Eight posts hold the two body plates of a quadcopter frame 25 mm apart, which makes 6,400 a year. An M3 screw enters each end, reaches up to 5.7 mm in and pulls with about 1.3 kN, and crashes add to that. Soft sleeves slide over most of the posts from one end, so they must be round and smooth. The camera cage's side plates stand 2.6 mm from the axes of the front two, so a post may be no more than 5.2 mm across, and every gram counts.

The post is 7075-T6, a third of the weight of brass and strong enough to hold a thread. It is sawn from 5 mm drawn bar, so the outside needs no turning and is already smooth for the sleeves. Each end is then faced, drilled and tapped in a collet, and the post is anodised.

The weakest place is the chamfered end, a ring from 3 to 4.4 mm across with π/4 × (19.4 − 9) = 8.1 mm² of metal. The screw's 1.3 kN puts about 160 MPa on it, against a yield near 500, and the rest is there for crashes. A larger post would add mass.

The threads are 7 mm deep at each end, so the longest screw stops 1.3 mm short of the last turn. The 2.5 mm tapping drill goes right through and lightens the middle. Chamfers of 0.3 mm lead the sleeves on.

The part in FreeCAD (millimetres):

```python
"""Standoff."""

import FreeCAD as App
import Part
from FreeCAD import Vector

STANDOFF_L = 25
M3 = 3
M3_CORE = 2.5
STANDOFF_D, STANDOFF_THREAD, STANDOFF_CHAMFER = 5, 7, 0.3

part = Part.makeCylinder(STANDOFF_D / 2, STANDOFF_L)
rims = [e for e in part.Edges if isinstance(e.Curve, Part.Circle)]
part = part.makeChamfer(STANDOFF_CHAMFER, rims)
part = part.cut(Part.makeCylinder(M3_CORE / 2, STANDOFF_L))
for z in (0, STANDOFF_L - STANDOFF_THREAD):
    part = part.cut(Part.makeCylinder(M3 / 2, STANDOFF_THREAD, Vector(0, 0, z)))

result = part
Part.show(result)
```
